This shelf holds the electronics that a hand must reach in a patrol robot, about 2.5 kg in all, shaken at up to 3 g; it stands on M5 pillars and goes in through a hatch 344 by 304 mm. Positions are from the robot's centreline (left positive) and aft of its drive axle: pillars ±152, 293 and ±110, 458; units with M4 threads underneath are a computer 170 wide at -58, 278 (pitch 100 × 90), fuse block 84 wide at 102, 312 (60 × 70), battery socket 92 wide at 106, 239 (72 across), load fuses -88, 354 (90 across), inertial unit 5, 361 (26 across), router -16, 424 and deck socket 20, 424 (60 fore and aft). Two circuit boards with M3 patterns of 100 × 70 sit at 98, 408 and -88, 410, and twelve cables up to 7 mm thick rise from below beside the computer, and others up to 5 mm thick pass round the shelf's outside; 150 a year.

Everything sits on one level and screws down from below, so a flat plate is enough. I cut it from 3 mm 5052 aluminium, 320 × 251 mm, which passes the hatch with 24 mm to spare across. It is light to lift out and needs no bends.

All holes are plain clearance holes, 5.5 mm for the pillars, 4.5 for the units and 3.4 for the boards' posts. The threads are in the bought parts, so nothing is tapped, and only the edges of window and rim need work after the laser.

Between the computer's edge at 27 and the fuse block's at 60 lies a free lane. A window of 28 × 140 mm in it lets the cables up close to where they end. Bare and square, as the laser leaves them, its edges can chafe through the cables when shaken at 3 g, and short them; some carry the battery's current. So both edges are rounded to 1 mm all round the window, and I ask the cables' designer for a flexible sleeve on each cable where it passes, 1 mm thick and 40 mm long, shrunk on so that it stays at the plate. No cable should go in without it. The thickest is then 9 mm, and two still lie side by side in the 28 mm. The middles of the cables outside pass only 4 to 8 mm from the plate's rim, where a square edge can chafe them too: the rim is rounded in the same way, and I ask for the same sleeves on these cables.

The window leaves 111 mm of plate. At 3 g the load is about 75 N; spread over the 304 mm between the front pillars it gives 2.9 N m, and 17 MPa there. Anodising keeps the surface clean.

CAD program (CadQuery, mm):

```python
"""Shelf."""

import cadquery as cq

SIDES = (-1, 1)
CLEAR = {3: 3.4, 4: 4.5, 5: 5.5}
SHELF_X, SHELF_Y, SHELF_T = 160, (215, 466), 3
PILLARS = [(side * x, y) for x, y in ((152, 293), (110, 458)) for side in SIDES]
SHELF_UNITS = {  # all that a hand must reach lies on top
    "Computer": ((-58, 278), (100, 90)),
    "Inertial unit": ((5, 361), (26, 0)),
    "Load fuses": ((-88, 354), (90, 0)),
    "Router": ((-16, 424), (0, 60)),
    "Deck socket": ((20, 424), (0, 60)),
    "Battery socket": ((106, 239), (72, 0)),
    "Main fuse": ((102, 312), (60, 70)),
}
BOARD_PITCH = (100, 70)
POWER_BOARD_AT, CONTROL_BOARD_AT = (98, 408), (-88, 410)
SHELF_WAY, SHELF_WAY_SIZE = (43, 293), (28, 140)  # the window that cables pass
SHELF_EDGE_R = 1  # on both edges of window and rim, so that they don't cut the cables


def grid_of(pitch, centre=(0, 0)):
    """Four places on a rectangle, or two in a line if one pitch is 0."""
    xs, ys = ([-p / 2, p / 2] if p else [0] for p in pitch)
    return [(centre[0] + x, centre[1] + y) for x in xs for y in ys]


def block(centre, size, corner_r):
    """A plate with rounded corners whose top is z = 0."""
    return (
        cq.Workplane("XY")
        .moveTo(*centre)
        .rect(*size)
        .extrude(-SHELF_T)
        .edges("|Z")
        .fillet(corner_r)
    )


def holes(places, d):
    return cq.Workplane("XY").pushPoints(places).circle(d / 2).extrude(-SHELF_T)


def make_shelf():
    unit_screws = [screw for centre, pitch in SHELF_UNITS.values() for screw in grid_of(pitch, centre)]
    board_holes = [hole for centre in (POWER_BOARD_AT, CONTROL_BOARD_AT) for hole in grid_of(BOARD_PITCH, centre)]
    plate = block((0, sum(SHELF_Y) / 2), (2 * SHELF_X, SHELF_Y[1] - SHELF_Y[0]), 6)
    return (
        plate.cut(block(SHELF_WAY, SHELF_WAY_SIZE, 4))
        .faces("|Z")
        .edges()
        .fillet(SHELF_EDGE_R)
        .cut(holes(unit_screws, CLEAR[4]))
        .cut(holes(PILLARS, CLEAR[5]))
        .cut(holes(board_holes, CLEAR[3]))
    )


result = make_shelf()
```
